- The rear half of the frame round a robot's service hatch. A removable deck seals on it.
- Datum: top surface at the joint with the front half; x runs aft, z up.
- Top surface, parallel to the deck: (0, 0), (22, −3, radius 23), (47, −16, radius 37), (257, −70).
- Side panels: outer faces at y = ±222, meeting it from below. At the tail, the corners' inner faces slant from (217, ±220) to (255, ±157), and the tail panel's inner face lies at x = 255. All these panels are 2 mm thick.
- Deck seal: 15 mm wide, y = 184 to 199, pressing with 0.08 N/mm. It turns across the tail at about x = 222 to 237.
- Deck screws: M4 at x = 133, y = ±206, square to the surface.
- To pass through the hatch: an electronics saddle 351 mm wide, and a tray 300 mm wide that reaches x = 191.
- Outdoors, painted. 60 a year.

The saddle needs 351 mm and the seal starts at y = 184, so the opening is 368 mm wide. What remains is a U with 38 mm rails. Across each rail lie the seal, then the screw's nut, then the edge over the side panel.

I cut the U from 2 mm 5052-H32 by laser and fold it to the deck's line, with two bends where the surface steps down. It is then welded to the front half and the panels below, ground smooth and powder coated. The seal's 0.08 N/mm is too little to call for thicker sheet.

The opening ends at x = 219, which leaves 38 mm for the seal across the tail. Its corners are cut off at a slant, as are the outer ones, so the rail keeps its width round the turn and the tray still passes.

Two 5.4 mm holes take pressed-in M4 nuts, since 2 mm of aluminium is too thin for a thread. The outer shoulder gets a 0.3 mm chamfer. The hatch's own edges get the same, above and below, before the frame is coated: as the laser leaves them, they would be sharp where hands lift out the saddle and the tray. Along the rails this leaves the 15 mm seal 14.7 mm to sit on, which is enough.

The model, in FreeCAD:

```python
"""Rear hood top, in the robot's coordinates: the brief's datum lies at x = 107, z = 478.9."""

import math
import FreeCAD as App
import Part
from FreeCAD import Vector

CLINCH_HOLE = 5.4
EDGE_BREAK = 0.3  # on the panels' cut edges that a hand meets
HOOD_Y = 220
SKIN = 2
HOOD_SIDE_X = 324
HOOD_TAIL = (362, 157)
DECK_LINE = ((-80, 513), (131, 482.5, 30), (157, 469.5, 30), (364, 416))  # from the crown to the tail
DECK_T = 3
GASKET_T = 4
EAR_X = 242
EAR_Y = 206
HATCH_X, HATCH_Y, HOOD_SEAM = 326, 184, 108  # the opening under the deck
BOTH = (-1, 1)
RIM_DEPTH = DECK_T + GASKET_T
HOOD_UNDER = RIM_DEPTH + SKIN


def spot(corner):
    """A corner (x, z) or (x, z, radius) as a point."""
    return Vector(corner[0], 0, corner[1])


def blend(before, corner, after):
    """Start, middle and end of the arc that rounds a corner (x, z, radius)."""
    p = spot(corner)
    u, v = ((spot(q) - p).normalize() for q in (before, after))
    half = u.getAngle(v) / 2
    reach = corner[2] / math.tan(half)
    return p + u * reach, p + (u + v).normalize() * (corner[2] * (1 / math.sin(half) - 1)), p + v * reach


def path(line):
    """A wire along an open line, with its inner corners round."""
    edges = []
    start = spot(line[0])
    for before, corner, after in zip(line, line[1:], line[2:]):
        a, middle, b = blend(before, corner, after)
        edges += [Part.LineSegment(start, a).toShape(), Part.Arc(a, middle, b).toShape()]
        start = b
    edges.append(Part.LineSegment(start, spot(line[-1])).toShape())
    return Part.Wire(edges)


def turn_at(line, k):
    """1 where the line turns left, -1 where it turns right."""
    a, b, c = line[k - 1:k + 2]
    return math.copysign(1, (b[0] - a[0]) * (c[1] - b[1]) - (b[1] - a[1]) * (c[0] - b[0]))


def beside(line, by):
    """The parallel to an open line, on its left."""
    ways = [(spot(b) - spot(a)).normalize() for a, b in zip(line, line[1:])]
    lefts = [Vector(-w.z, 0, w.x) for w in ways]
    out = []
    for k, corner in enumerate(line):
        a, b = lefts[max(k - 1, 0)], lefts[min(k, len(lefts) - 1)]
        p = spot(corner) + (a + b) * (by / (1 + a.dot(b)))
        out.append((p.x, p.z, corner[2] - by * turn_at(line, k)) if len(corner) > 2 else (p.x, p.z))
    return out


def on_deck(x, y=0, depth=0):
    """A place on the deck's crown or rear slope, square to it."""
    line = beside(DECK_LINE, -depth)
    a, b = line[:2] if x < line[1][0] else line[-2:]
    slope = math.atan2(b[1] - a[1], b[0] - a[0])
    z = a[1] + (x - a[0]) * math.tan(slope)
    return App.Placement(Vector(x, y, z), App.Rotation(Vector(0, 1, 0), -math.degrees(slope)))


def prism(corners, place, reach):
    """A block with the given corners (x, y), that far to both sides of a place."""
    points = [Vector(x, y, -reach) for x, y in corners]
    face = Part.Face(Part.makePolygon(points + points[:1]))
    return face.extrude(Vector(0, 0, 2 * reach)).transformed(place.toMatrix())


def make_hood_top():
    """The rear one of two U-shaped halves, butt-welded on the crown."""
    end, half = HOOD_TAIL[0] + SKIN, HOOD_Y + SKIN
    seam, tail = on_deck(HOOD_SEAM).Base, on_deck(end, 0, RIM_DEPTH)

    # the sheet follows the deck's line
    line = beside([(seam.x, seam.z), *DECK_LINE[1:]], -RIM_DEPTH)
    line[-1] = (tail.Base.x, tail.Base.z)
    below = beside(line, -SKIN)
    upper, under = path(line), path(below)
    section = Part.Face(Part.Wire([
        *upper.Edges,
        Part.LineSegment(spot(line[-1]), spot(below[-1])).toShape(),
        *under.Edges[::-1],
        Part.LineSegment(spot(below[0]), spot(line[0])).toShape(),
    ]))
    top = section.translated(Vector(0, -half, 0)).extrude(Vector(0, 2 * half, 0))

    # the tail's corners, clipped square to the sheet
    along, across = end - HOOD_SIDE_X - 1, half - HOOD_TAIL[1] - 1
    for s in BOTH:
        clip = [(1, s * (half - across * (1 + 1 / along))), (1, s * (half + 1)), (-along * (1 + 1 / across), s * (half + 1))]
        top = top.cut(prism(clip, tail, 2 * SKIN))

    # the service opening, its end cut square to the slope
    side = [(-240, HATCH_Y), (-26, HATCH_Y), (0, HATCH_Y - 38)]
    opening = side + [(x, -y) for x, y in side[::-1]]
    top = top.cut(prism(opening, on_deck(HATCH_X, 0, RIM_DEPTH), 10)).removeSplitter()

    # the shoulder, and the hatch above and below: hands pass it with the saddle and the tray
    broken = []
    for e in top.Edges:
        m = e.valueAt((e.FirstParameter + e.LastParameter) / 2)
        upright = abs(e.Length - SKIN) < 0.05
        across_leg = abs(abs(m.y) - (HATCH_Y + half) / 2) < 1  # the seam and the bend lines
        if upright or across_leg:
            continue
        shoulder = Part.Vertex(m.x, 0, m.z).distToShape(upper)[0] < SKIN / 4
        hatch = abs(m.y) < HATCH_Y + 1 and m.x < HATCH_X + 1
        if shoulder or hatch:
            broken.append(e)
    top = top.makeChamfer(EDGE_BREAK, broken)

    # the deck's screws
    for s in BOTH:
        hole = Part.makeCylinder(CLINCH_HOLE / 2, 2 * HOOD_UNDER, Vector(0, 0, -2 * HOOD_UNDER))
        top = top.cut(hole.transformed(on_deck(EAR_X, s * EAR_Y).toMatrix()))
    return top


result = make_hood_top()
Part.show(result)
```
